If a robot's control fails, its column swings into an end stop at full speed. One sacrificial piece at each end of the stop must swallow the blow, once, and is then replaced.

- It sits on a fixed steel rod of 40 mm, between the end wall of a slot and a rubber ring 54 mm outside and 8 thick. A sliding block pushes on the ring.
- The slot is 65 mm wide, centred on the rod, and leaves 80 mm of length for the piece.
- Energy: up to 3.4 kJ.
- The force should stay as even as possible, to spare the castings behind it.
- Scale, spray and warmth; it may wait for years.
- 600 a year, plus spares, so it should cost little.

Over all 80 mm, 3.4 kJ would need at least 42 kN, so the piece must fold steadily at somewhat more than that. A plain tube crushed endwise does this, with a much flatter force than a spring.

The tube is 47 mm outside with a 3 mm wall and is 80 long. I estimate that it folds at about 61 kN. In 57 mm it takes 61 × 0.057 = 3.5 kJ, and 23 mm remain for the folded metal. The margin is thin, so crush tests must set the final wall. Before the first fold the force peaks higher, at about 415 mm² × 193 MPa = 80 kN, and the castings must bear that, not just 61 kN.

The bore of 41 mm leaves 0.5 mm round the rod, which keeps the tube in line. The rod blocks inward folds, and outside there are 9 mm to the slot's walls. The tests must show that the folds do not jam there.

5052-H32 is ductile enough to fold without splitting, and it does not rust. The tube is sawn from drawn stock and tumbled, with no machining, so a spare costs little.

CAD program (CadQuery, mm):

```python
"""Crush tube."""

import cadquery as cq

CRUSH_TUBE, CRUSH_WALL, CRUSH_LONG = 47, 3, 80  # folds at about 61 kN and stops a run-away axis 1 with its load at full reach; it is renewed after a crash

result = (
    cq.Workplane("XY")
    .circle(CRUSH_TUBE / 2)
    .circle(CRUSH_TUBE / 2 - CRUSH_WALL)
    .extrude(CRUSH_LONG)
)
```
